Between the drawers and the cupboards of a dresser stand four short posts, two at the front and two at the rear. I need one design for them, 4,000 a year.

Datum: the top of the rail on which it stands, and that rail's outer face. The rail above has its underside at 374 mm. Both rails have pairs of 8 mm bores, 13 mm deep, 10 and 25 mm in from the outer face. Halfway, centred at 187 mm, an 18 mm high cross rail butts on one side, with end bores 19 mm deep, also 10 and 25 mm in. An 18 mm partition panel stands directly behind, 35.2 mm in, and should be flush on both sides.

At the front, a door and a drawer front each lap 7 mm over the outer face, with 4 mm between them. The load is up to 650 N down, of which the cross rail brings 150 N.

One piece can serve all four corners if it has no top, bottom, front or rear, and the interfaces allow that. The cross rail meets it at exactly half its 374 mm, and the bores lie 10 mm from either edge of a 35 mm width. Turned over, it fits the opposite corner.

The section is 18 × 35 mm, flush with the partition, in pine sawn to size and bored in a jig. The 18 mm face is just the two 7 mm laps plus the 4 mm gap.

Stress is no issue: 650 N on the section less the cross rail's two bores, about 420 mm², is under 2 MPa. Each end has two 8 mm bores, 19 mm deep in end grain. The cross rail's pair goes 13 mm into the side and leaves 5 mm of wood. With 30 mm dowels, each joint keeps 2 mm for glue.

CAD program (FreeCAD, mm):

```python
"""Partition stile."""

import FreeCAD as App
import Part
from FreeCAD import Vector

CUPBOARD_Z = 448
SHORT_Z = 644
UPPER_Z = 840
RAIL_T = 18
RAIL_D = 35
DOWEL_D, DOWEL_L, DOWEL_CROSS = 8, 30, 12  # the rest of a dowel is in end grain
FLAT_DOWELS = [(10, -RAIL_T / 2), (RAIL_D - 10, -RAIL_T / 2)]  # from a rail's outer top edge


def holes(points, normal, d, depth):
    """Holes that start at the points of a plane and go along its normal, or against it if depth is negative."""
    return [Part.makeCylinder(d / 2, abs(depth), point, normal * depth) for point in points]


def upright(length):
    part = Part.makeBox(RAIL_T, RAIL_D, length, Vector(-RAIL_T / 2, 0, 0))
    for z, way in ((0, 1), (length, -1)):
        end = [Vector(0, y, z) for y, _ in FLAT_DOWELS]
        part = part.cut(holes(end, Vector(0, 0, 1), DOWEL_D, way * (DOWEL_L - DOWEL_CROSS + 1)))
    return part


side = [Vector(RAIL_T / 2, y, SHORT_Z - CUPBOARD_Z + z) for y, z in FLAT_DOWELS]
stile = upright(UPPER_Z - RAIL_T - CUPBOARD_Z).cut(holes(side, Vector(1, 0, 0), DOWEL_D, -(DOWEL_CROSS + 1)))

result = stile
Part.show(result)
```
